This is the load-bearing base of a humanoid's foot: 200 a year, used indoors.

Take the point under the ankle, on your top face, as datum. The ankle's pitch axis is 45 mm above it.
- An ankle bracket stands on top, 26 mm wide, from 23 mm ahead to 50 mm behind. It has M6 threads on the centre line, 14 mm ahead and 10 and 40 mm behind.
- A foot cover rests on top, held by 2.9 mm tapping screws from below: 30 mm behind and 30 mm to each side, 52 mm ahead and 14 mm to each side. A toe piece has one more, 100 mm ahead on the centre line.
- A rubber sole is bonded underneath, with openings for the screw heads.

Worst load: the ankle drives' peak of 160 N m, taken at the toe.

The foot has an arch on both sides: from 25 to 65 mm ahead, stay within 27 mm of the centre line. At the ball of the foot and beside the ankle the cover leaves about 45 mm a side. It narrows toward toe and heel, and its inside ends about 155 mm ahead and 70 mm behind.

With the toe 147 mm ahead, 160 N m is about 1.1 kN at its tip. The arch makes the plate narrowest just ahead of the bracket, where it is 44 mm wide. At 9 mm thick that neck sees 1,100 × 119 / (44 × 9² / 6) = 220 MPa, which suits 7075-T6. At 6 mm it would be 496 MPa, about the alloy's yield.

The outline is flat work: both faces are milled and the shape is cut from plate, with no tooling. It widens to about 78 mm at the ball of the foot and 84 mm beside the ankle, for a stable stance and for the cover's screws.

A window in the toe and two slots beside the bracket save weight where the stress is low. All holes go straight through: 6.6 mm for the bracket and 3.4 mm for cover and toe piece. The screw heads bear on the underside, inside the sole's openings.

The part in CadQuery (millimetres):

```python
"""Foot plate. The origin is on the floor under the ankle, below the 8 mm sole, so the brief's datum is at z = 17; y points to the heel."""

import math
import cadquery as cq


def outline(workplane, *points):
    """A closed polygon through (u, v, corner radius)."""
    spots, corners = [cq.Vector(p[0], p[1]) for p in points], []
    for k, (_, _, r) in enumerate(points):
        here = spots[k]
        a, b = (spots[k - 1] - here).normalized(), (spots[(k + 1) % len(spots)] - here).normalized()
        half = math.acos(a.dot(b)) / 2
        leg, rise = r / math.tan(half), r / math.sin(half) - r
        corners.append([here + a * leg, here + (a + b).normalized() * rise, here + b * leg])

    start = corners[0][0]
    drawing = workplane.moveTo(start.x, start.y).threePointArc(*corners[0][1:])
    for first, middle, last in corners[1:]:
        drawing = drawing.lineTo(first.x, first.y).threePointArc(middle, last)
    return drawing.close()


def both_sides(workplane, *points):
    """An outline that is symmetric about u = 0, from its points at +u."""
    return outline(workplane, *points, *[(-u, v, r) for u, v, r in points[::-1]])


CLEAR = {1.6: 1.8, 2: 2.2, 2.5: 2.9, 3: 3.4, 4: 4.5, 5: 5.5, 6: 6.6, 8: 8.4}
TAPPING = {2.2: (4.2, 1.8, 1.7, 2.6), 2.9: (5.5, 2.4, 2.3, 3.4), 4.2: (8, 3.1, 3.3, 4.5)}  # screws for plastics: head, its height, pilot hole, clearance hole
SOLE_T = 8
FOOT_PLATE_T = 9
BRACKET_SCREWS, COVER_SCREWS, TOE_SCREWS = [(0, -14), (0, 10), (0, 40)], [(-30, 30), (30, 30), (-14, -52), (14, -52)], [(0, -100)]

plate = both_sides(
    cq.Workplane("XY").workplane(offset=SOLE_T),
    (27, -147, 8), (40, -120, 40), (36, -88, 30), (22, -66, 20), (22, -22, 20), (43, 10, 24), (38, 48, 20), (18, 64, 14),
).extrude(FOOT_PLATE_T)

window = (
    cq.Workplane("XY", origin=(0, -124, SOLE_T))
    .rect(52, 28)
    .extrude(FOOT_PLATE_T)
    .edges("|Z")
    .fillet(8)
)

result = (
    plate.cut(window)
    .faces(">Z").workplane(origin=(0, 0, 0))
    .pushPoints([(26, 10), (-26, 10)])
    .slot2D(28, 16, 90)
    .cutThruAll()
    .faces(">Z").workplane(origin=(0, 0, 0))
    .pushPoints(BRACKET_SCREWS)
    .hole(CLEAR[6])
    .faces(">Z").workplane(origin=(0, 0, 0))
    .pushPoints(COVER_SCREWS + TOE_SCREWS)
    .hole(TAPPING[2.9][3])
)
```
